Needed: 800 a year of an end fitting that ties a leaf chain to a plate on a lift mast and lets the fitter level the two chains.

- The plate is 20 mm thick with a 13 mm hole. The chain leaves straight up from it.
- The chain's last pin stands 76 mm above the plate's underside when new. It must be possible to pull in 15 mm of chain as it stretches.
- Chain pitch 12.7 mm, pin 5.09 mm. The end link has two pairs of plates. Each pair is 4.2 thick, their centres are 8.3 apart, and they end 6 mm past the pin.
- The next link's plates start between those pairs and must swing freely.
- Working pull 7.3 kN, repeated at each lift.

Levelling calls for a thread, and the chain calls for a fork with three fingers, so the anchor is a bolt with a slotted head. It is turned from 42CrMo4, then milled and cross-drilled.

The M12 shank sees 7300 / 84 = 87 MPa. It is 70 long and threaded for 64, which leaves room for a nut below the plate, a lock nut above, and 18 mm to pull the chain in.

The head is 24 across and 32 high. Two slots of 4.4 mm take the pairs of plates and leave a middle finger of 3.9. They are 14 deep, so the link's end clears the floor by 2 mm. The 5.2 mm pin hole lies only 6 below the top, less than half the pitch, or the next link would strike the fingers. That leaves 3.4 mm over the hole. The middle finger takes half the pull, at 138 MPa in shear, which is why plain steel won't do.

The model, in FreeCAD:

```python
"""Chain anchor. z = 0 is the shank's lower end, 20 below the plate's underside when new."""

import FreeCAD as App
import Part
from FreeCAD import Vector

SIDES = (1, -1)
ANCHOR_SHANK = 70
ANCHOR_HEAD = 32
ANCHOR_D = 24
ANCHOR_PAST = 6
ANCHOR_SLOT = 14
ANCHOR_SLOT_W = 4.4
ANCHOR_FINGER = 3.9
ANCHOR_HOLE = 5.2
Z = Vector(0, 0, 1)
LEFT = Vector(-1, 0, 0)


def half_section(*steps):
    """The half section of a turned piece from (diameter, z) corners."""
    points = [Vector(d / 2, 0, z) for d, z in steps]
    return Part.Face(Part.makePolygon(points + points[:1]))


ANCHOR_TOP = ANCHOR_SHANK + ANCHOR_HEAD
ANCHOR_OUTLINE = [(9.6, 0), (12, 1.2), (12, ANCHOR_SHANK), (ANCHOR_D - 2, ANCHOR_SHANK), (ANCHOR_D, ANCHOR_SHANK + 1), (ANCHOR_D, ANCHOR_TOP - 1), (ANCHOR_D - 2, ANCHOR_TOP)]

anchor = half_section((0, 3.5), (4, 0), *ANCHOR_OUTLINE, (0, ANCHOR_TOP)).revolve(Vector(0, 0, 0), Z, 360)  # with a centre hole
for s in SIDES:
    x = s * (ANCHOR_FINGER + ANCHOR_SLOT_W) / 2
    corner = Vector(x - ANCHOR_SLOT_W / 2, -ANCHOR_D / 2 - 1, ANCHOR_TOP - ANCHOR_SLOT)
    anchor = anchor.cut(Part.makeBox(ANCHOR_SLOT_W, ANCHOR_D + 2, ANCHOR_SLOT + 1, corner))
start = Vector(ANCHOR_D / 2 + 1, 0, ANCHOR_TOP - ANCHOR_PAST)
anchor = anchor.cut(Part.makeCylinder(ANCHOR_HOLE / 2, ANCHOR_D + 2, start, LEFT))

result = anchor.removeSplitter()
Part.show(result)
```
